- Wets the glass in front of a cleaning robot and keeps the spray from blowing about.
- Datum: the robot's tool face, z away from the glass.
- Tool face: ISO 9409-1-50-4-M6. Recess 31.5, four M6 on a 50 circle at 45°, one 6 mm dowel hole on the same circle, square to the long direction.
- Glass: at z = -65 when the foot is fully sucked down.
- Three bought flat-fan nozzles, G1/8, 13 across flats. Each stands 10 mm out of its seat and points at the glass.
- Water: up to 6 bar, by a G1/8 elbow at one end of the long direction.
- With its nozzles it should weigh well under the 2 kg the arm may carry.
- 20 a year.

One block of 6061-T6 does three jobs: bracket, water manifold and hood. Milling it whole leaves no joints to leak between the inlet and the nozzles.

It is 135 x 72 x 44, which leaves 21 mm to the glass at the lowest. Pockets from below leave 2 mm walls, a 4 mm roof and a rib 16 wide along the middle; that comes to about 0.3 kg. The four M6 heads sit in the deep pockets on each side of the rib, where a key reaches them.

The rib carries the water. One 8.8 mm hole, 108 deep, is drilled from the end and stops in solid metal, so it needs no plug. Three G1/8 threads at a pitch of 36 meet it from below, with 3.1 mm of wall beside them, ample for 6 bar. The nozzles end 10 mm inside the hood's edge, which shields them from knocks and wind.

A 31.4 boss centres the head, and a hole in the roof takes a pressed dowel, so it fits one way only.

The part in CadQuery (millimetres):

```python
"""Spray head."""

import cadquery as cq

EDGE = 0.5  # lead-in on bores and spigots
G18, G18_PITCH = 9.73, 0.907  # ISO 228 G1/8
G18_DRILL = round(G18 - G18_PITCH, 1)
TOOL_PCD = 50
TOOL_RECESS = 31.5
HEAD = (135, 72, 44)  # the block, a hood that is open toward the glass
HEAD_WALL, HEAD_ROOF, HEAD_RIB, HEAD_CORNER, GALLERY_Z, NOZZLES = 2, 4, (16, 24), 7, -10, (-36, 0, 36)
HEAD_R, HEAD_SPIGOT, HEAD_PILOT = 3, TOOL_RECESS - 0.1, 4


def under(z):
    return cq.Workplane(cq.Plane(origin=(0, 0, z), xDir=(1, 0, 0), normal=(0, 0, -1)))


def block(long, wide, high, corner):
    """A block with round corners that stands on the hood's mouth."""
    return (
        cq.Workplane("XY", origin=(0, 0, -HEAD[2]))
        .box(long, wide, high, centered=(True, True, False))
        .edges("|Z")
        .fillet(corner)
    )


# The hood's mouth, and the deeper pocket on each side of the rib that carries the water.
long, wide = HEAD[0] - 2 * HEAD_WALL, HEAD[1] - 2 * HEAD_WALL
hood = block(long, wide, HEAD[2] - HEAD_RIB[1], HEAD_CORNER)
pocket = block(long, (wide - HEAD_RIB[0]) / 2, HEAD[2] - HEAD_ROOF, HEAD_CORNER)
pocket_y = (wide + HEAD_RIB[0]) / 4

spigot = cq.Workplane("XY").circle(HEAD_SPIGOT / 2).extrude(HEAD_PILOT).faces(">Z").edges().chamfer(EDGE)

head = (
    block(*HEAD, HEAD_R)
    .cut(hood)
    .cut(pocket.translate((0, pocket_y, 0)))
    .cut(pocket.translate((0, -pocket_y, 0)))
    .union(spigot)
)

# Tool screws and dowel
head = (
    head.copyWorkplane(under(-HEAD_ROOF))
    .polarArray(TOOL_PCD / 2, 45, 360, 4)
    .hole(6.6, HEAD_ROOF)
    .copyWorkplane(under(-HEAD_ROOF))
    .pushPoints([(0, TOOL_PCD / 2)])
    .hole(5.98, HEAD_ROOF)
)

# Water gallery from the end, and the nozzles that it feeds
head = (
    head.copyWorkplane(cq.Workplane("YZ", origin=(HEAD[0] / 2, 0, GALLERY_Z)))
    .pushPoints([(0, 0)])
    .cboreHole(G18_DRILL, G18, 8, 108)
    .copyWorkplane(under(-HEAD_RIB[1]))
    .pushPoints([(x, 0) for x in NOZZLES])
    .cboreHole(G18_DRILL, G18, 10, 10 + 3 * G18_PITCH)
)

result = head
```
